This cover forms the palm of a powered hand and hides the thumb's motor. Objects of up to 3 kg rest on it, and a wearer may lean on it with 178 N.

Work from the finger drive's centre line, with z = 0 level with the wrist's bending axis: x toward the little finger, y out of the palm, z toward the fingers. The motor is 10 mm thick and lies along x at y 18.7, z 32, ending at x = 32.5, where its leads come out. Its saddle, 6.6 mm in radius, reaches x = 3.4. At x < 0, up to z = 50, the thumb's fork and swing need everything below y = 15 free.

The hand's skeleton offers an M2 thread at x −7.6, z 56 in a face at y = 9.75, and a through M2 thread at x 21, z 24.6 in a face at y = −7. The back cover meets this one at y = −3. We need 12 a year.

The palm wants a crowned, one-off shape in small numbers, which suits printing in PA12. The wall is 1.5 mm.

The motor stands higher than the rest of the palm. I run a rounded ridge of 7 mm radius over it instead of lifting the whole surface. Inside, the ridge clears the motor by 0.5 mm, and a slot at its end lets the leads down. The thumb's side is cut open for saddle and fork.

At x 21 a column 6.4 mm thick goes down to the skeleton and seats its screw on a 3 mm foot. It is cut away on one side, so that it passes under the motor.

A second column stands on the skeleton over the thread at x −7.6, and also has a 3 mm foot under its screw's head. For its sake I end the thumb's opening below y = 15.5 at z = 50. Run on to the cover's upper end, the opening would cut this column off 5.75 mm short of the skeleton, the 4.2 mm access hole in what is left would let the screw's 3.8 mm head drop through, and that corner would not be clamped. The column stays at least 2.8 mm clear of the fork. Leaning with 178 N may also press the ridge onto the motor, so it has to be tested.

The model, in CadQuery:

```python
"""Palm cover."""

from math import acos, atan2, cos, degrees, radians, sin, tan
import cadquery as cq

CLEAR = {1.6: 1.8, 2: 2.2, 2.5: 2.7, 3: 3.2}
CASING_Y = 9.75
WING_Y = -7
PALM_SCREWS = [(-7.6, 56), (21, 24.6)]
PALM_ROWS = [(19, -12, 33, 13, 10, 10, 17), (32, -17, 37.5, 17, 14, 10, 21), (46, -26, 40.5, 21, 15, 6, 22), (62, -22, 43, 19, 14.5, 6, 19)]
SHELL_WALL, SHELL_SEAM = 1.5, -3
THUMB_AT = (-21, 6.7, 32)
THUMB_SKEW = 22
WORM_MODULE = 0.8
WORM_PITCH_D = 9
WHEEL_TEETH = 18
THUMB_MOTOR_D = 10
THUMB_MOTOR_LENGTH = 39
THUMB_MOTOR_X = -6.5
WORM_LEAD_ANGLE = degrees(atan2(WORM_MODULE, (WORM_PITCH_D**2 - WORM_MODULE**2) ** 0.5))
WHEEL_HELIX = round(WORM_LEAD_ANGLE - THUMB_SKEW, 1)  # left-handed
WHEEL_PITCH_D = WORM_MODULE * WHEEL_TEETH / cos(radians(WHEEL_HELIX))
WORM_CENTRES = (WHEEL_PITCH_D + WORM_PITCH_D) / 2
WORM_Y = THUMB_AT[1] + WORM_CENTRES


def outline(work, points):
    """A polygon from a sharp first corner; a third number rounds that corner."""
    work = work.moveTo(*points[0])
    for before, (x, y, *r), after in zip(points, points[1:], points[2:] + points[:1]):
        if not r:
            work = work.lineTo(x, y)
            continue
        here = cq.Vector(x, y)
        back, on = ((cq.Vector(*p[:2]) - here).normalized() for p in (before, after))
        half = acos(back.dot(on)) / 2
        start = here + back * (r[0] / tan(half))
        middle = here + (back + on).normalized() * (r[0] / sin(half) - r[0])
        finish = here + on * (r[0] / tan(half))
        work = work.lineTo(start.x, start.y).threePointArc((middle.x, middle.y), (finish.x, finish.y))
    return work.close()


def belt(x, y, r):
    """The outline round the thumb's motor at a station on x, reaching from y to the worm's axis."""
    return cq.Workplane("YZ", origin=(x, (y + WORM_Y) / 2, THUMB_AT[2])).slot2D(WORM_Y - y + 2 * r, 2 * r)


def shell_body(rows, inset):
    """A crowned body on one side of the seam; the inner one reaches past the seam and both ends."""
    sections = []
    for k, (z, x0, x1, y0, y1, x, y) in enumerate(rows):
        rim = SHELL_SEAM + 0.1 - inset
        z += inset * (-1 if k == 0 else k == len(rows) - 1)
        points = [(x0 + inset, rim), (x0 + inset, y0 - inset, 7 - inset), (x, y - inset, 22 - inset), (x1 - inset, y1 - inset, 9 - inset), (x1 - inset, rim)]
        sections.append(outline(cq.Workplane("XY", origin=(0, 0, z)), points).val())
    return cq.Workplane(obj=cq.Solid.makeLoft(sections))


def across_y(y):
    """Sketches across y are drawn in (x, z); they extrude towards -y."""
    return cq.Workplane("XZ", origin=(0, y, 0))


z, end = THUMB_AT[2], THUMB_MOTOR_X + THUMB_MOTOR_LENGTH

# ridge over the thumb's motor
ridge = cq.Solid.makeLoft([belt(x, 9, r).val() for x, r in ((8, 7), (end + 0.5, 7), (end + 3.5, 4))], True)

cover = (
    shell_body(PALM_ROWS, 0)
    .union(cq.Workplane(obj=ridge))
    .cut(shell_body(PALM_ROWS, SHELL_WALL))
    .cut(belt(-3, 5, THUMB_MOTOR_D / 2 + 0.5).extrude(end + 0.3 + 3))
    .cut(belt(end, 5, 3).extrude(2.2))  # way for its leads
)

motor_way = outline(
    cq.Workplane("YZ", origin=(15, 0, 0)),
    [(WING_Y, z - 5.2), (WING_Y + 3, z - 5.2), (WING_Y + 3, z - 6), (30, z - 6), (30, z), (WING_Y, z)],
).extrude(12)
bosses = (
    across_y(30).pushPoints(PALM_SCREWS[:1]).circle(3.2).extrude(30 - CASING_Y)
    .union(across_y(30).pushPoints(PALM_SCREWS[1:]).circle(3.2).extrude(30))
    .intersect(shell_body(PALM_ROWS, SHELL_WALL / 2))
    .union(across_y(1).pushPoints(PALM_SCREWS[1:]).circle(3.2).extrude(1 - WING_Y))
    .cut(motor_way)  # passes under the motor
)
cover = cover.union(bosses)

# room for the thumb; ends below the first screw's column, which stands on the skeleton
cover = cover.cut(cq.Workplane("XY").box(40, 20.5, 50, centered=False).translate((-40, -5, 0)))
cover = cover.cut(
    outline(
        across_y(40),
        [(-40, 10), (0.5, 10), (0.5, z - 7.5), (8, z - 7.5), (8, z + 7.5), (-2, z + 8.6), (-12, z + 8.6), (-40, z + 14)],
    ).extrude(40)
)
cover = cover.cut(
    outline(
        across_y(40),
        [(-40, 44), (-24, 46), (-14, 62, 12), (8, 56, 30), (30, 62), (38, 58), (50, 56.5), (50, 80), (-40, 80)],
    ).extrude(45)
)

cover = (
    cover
    .cut(across_y(WING_Y).pushPoints(PALM_SCREWS).circle((CLEAR[2] + 0.1) / 2).extrude(-40))
    .cut(across_y(CASING_Y + 3).pushPoints(PALM_SCREWS[:1]).circle(4.2 / 2).extrude(-40))
    .cut(across_y(WING_Y + 3).pushPoints(PALM_SCREWS[1:]).circle(4.2 / 2).extrude(-40))
)

result = cover
```
